An operator swaps this part by hand when its needle is worn. It holds the needle, guides air round it, guards its tip and locks into a socket in an ionizer bar. 50,000 a year, V-0, in ozone at ±7 kV.

Heights run from the bar's front face, inward positive. The socket has an 11.05 mm seal bore from -0.45 to 4.5; a floor to 6.3 with an 8.5 mm hole and two opposite slots, 3.9 wide and 10.9 across; and a 7.55 mm seal bore from 10.5 to 14.6. O-rings are 8.5 x 1.5 and 5 x 1.5. Air at up to 0.5 MPa fills the space from 6.3 to 10.5.

On the floor's back, 60° from the slots, are a stop and a 0.15 mm ridge for each side. A soft ring, 2 mm thick and 10.5 mm in bore, goes between this part and the socket's mouth, squeezed 0.25 mm. The 1 mm needle ends at -9; its terminal, 2.6 mm across, seats at 14. Keep flat objects 3 mm from the tip.

Air pushes on the ring between the two bores: 51 mm² x 0.5 MPa = 26 N outward. Two lugs behind the floor carry that. They reach 10.6 mm across, so they pass the slots and then overlap the 8.5 mm hole by 1 mm. Pointed ends find the slots, and a ramp on each draws the nozzle in.

PBT-GF30 V0 is stiff enough for such small lugs, insulates and bears ozone. It is moulded with a core pin for the bore and two slides for grooves and lugs.

The groove roots, 8.6 and 5.1 mm, squeeze both O-rings 18%. Air enters by a 1.2 mm hole at 9.2, between the seals, and leaves by a 2.2 mm outlet round the needle. Three ribs centre the needle just behind it.

The head's back lies at -2.2, which squeezes the soft ring by the 0.25 mm asked. Four fins, 23 mm across, give fingers a grip. They end at -13, 4 mm ahead of the tip.

The part in CadQuery (millimetres):

```python
"""Nozzle. As locked: the lugs lie along y, the fins on the diagonals."""

from math import radians, tan
import cadquery as cq

DRAFT = 1
SLOPE = tan(radians(DRAFT))
FLOOR = 4.5
FLOOR_TOP = 6.3
SOCKET_BORE = 11.05
SLEEVE_BORE = 7.55
HEAD_BACK, HEAD_R, HEAD_RIM, OUTLET, OUTLET_D, FIN_BLEND = -2.2, 9.3, 1, -7.8, 2.2, 1
FIN = [(HEAD_BACK, 3, 11.5, 1.9, 3.2), (-7.5, 4.1, 10.9, 1.6, 2.4), (-10.5, 4.3, 8.9, 1.4, 1.8), (-12.3, 4.5, 7.1, 1.3, 1.4), (-13, 4.8, 6, 1.1, 1.1)]  # height, inner and outer radius, their thicknesses
SHANK_D, SHANK_END, STEM_D, STEM_END = SOCKET_BORE - 0.2, 4, SLEEVE_BORE - 0.2, 14
FRONT_SEAL, REAR_SEAL = (1.9, 8.6, 1.5), (12, 5.1, 1.5)  # height, groove root, cord
BAYONET_R, BAYONET_W, BAYONET_H, BAYONET_RAMP, JET_D, JET_Z = 5.3, 3.2, 3, (1, 0.7), 1.2, 9.2
LEAD_IN = 0.7
NEEDLE_D = 1
TERMINAL_D = 2.6
NOZZLE_BORE = [(OUTLET_D / 2, OUTLET), (OUTLET_D / 2 - 0.03, OUTLET + 2), (TERMINAL_D / 2 + 0.02, JET_Z + 1), (TERMINAL_D / 2 + 0.06, STEM_END)]


def mirrored(half):
    """A whole outline from its upper half."""
    return half + [(u, -v) for u, v in reversed(half) if v]


def groove(seal, r):
    """The corners of an O-ring groove in a turned outline of radius r, going up."""
    z, root, cord = seal
    return [(r, z - 0.7 * cord), (root / 2, z - 0.7 * cord), (root / 2, z + 0.7 * cord), (r, z + 0.7 * cord)]


def turned(outline):
    """Revolves an outline of (radius, height) about z."""
    return cq.Workplane("XZ").polyline(outline).close().revolve(360, (0, 0, 0), (0, 1, 0))


def around(tool, count, start=0):
    """Copies of a tool, evenly spaced about z."""
    return cq.Workplane("XY").polarArray(0, start, 360, count).eachpoint(lambda loc: tool.val().moved(loc))


def fin_section(z, r0, r1, t0, t1):
    """The rounded outline of a fin at height z."""
    outline = mirrored([(r0, t0 / 2), (r1, t1 / 2)])
    return (
        cq.Sketch()
        .polygon(outline + outline[:1])
        .vertices(">X").fillet(0.4 * t1)
        .reset()
        .vertices("<X").fillet(0.35 * t0)
        .reset()
        .moved(cq.Location(cq.Vector(0, 0, z)))
    )


def at_fin_root(edge):
    """Whether an edge is one where a fin meets the head."""
    low = min(edge.startPoint().z, edge.endPoint().z)
    return edge.geomType() == "BSPLINE" and FIN[1][0] + 0.1 < low < HEAD_BACK - 0.1


shank, stem = SHANK_D / 2, STEM_D / 2
nozzle = (
    cq.Workplane("XZ")
    .polyline([(1.5, OUTLET), *NOZZLE_BORE, (stem - 0.3, STEM_END), (stem, STEM_END - 0.4), *groove(REAR_SEAL, stem)[::-1], (stem, SHANK_END),
               (shank - 0.3, SHANK_END), (shank, SHANK_END - 0.4), *groove(FRONT_SEAL, shank)[::-1], (shank, HEAD_BACK), (HEAD_R, HEAD_BACK),
               (HEAD_R - SLOPE, HEAD_BACK - HEAD_RIM)])
    .radiusArc((1.5, OUTLET), -12)
    .close()
    .revolve(360, (0, 0, 0), (0, 1, 0))
)

fin = cq.Workplane("XY").placeSketch(*[fin_section(*row) for row in FIN]).loft(ruled=True)
nozzle = nozzle.union(around(fin, 4, 45))
nozzle = nozzle.edges().filter(at_fin_root).fillet(FIN_BLEND)

# Bayonet lugs, pointed to find the keyhole, each with a ramp that draws the nozzle in
w, top = BAYONET_W / 2, FLOOR_TOP + BAYONET_H
lug = (
    cq.Workplane("XZ")
    .polyline([(BAYONET_RAMP[0] - w, FLOOR_TOP), (w, FLOOR_TOP), (w, top - LEAD_IN), (w - LEAD_IN, top), (LEAD_IN - w, top), (-w, top - LEAD_IN),
               (-w, FLOOR_TOP + BAYONET_RAMP[1])])
    .close()
    .extrude(-BAYONET_R - 1)
    .intersect(turned([(stem - 0.5, FLOOR), (BAYONET_R, FLOOR), (BAYONET_R, top - LEAD_IN), (BAYONET_R - LEAD_IN - 0.2, top + 0.2), (stem - 0.5, top + 0.2)]))
)
nozzle = nozzle.union(around(lug, 2))

# Three ribs that centre the needle behind the outlet, and the air hole
rib = (
    cq.Workplane("XZ")
    .polyline([(NEEDLE_D / 2 + 0.03, OUTLET + 2), (1.4, OUTLET + 2), (1.4, OUTLET + 6), (NEEDLE_D / 2 + 0.05, OUTLET + 4)])
    .close()
    .extrude(0.3, both=True)
)
nozzle = nozzle.union(around(rib, 3, 60))
nozzle = nozzle.cut(cq.Workplane("YZ").center(0, JET_Z).circle(JET_D / 2).extrude(stem))

result = nozzle
```
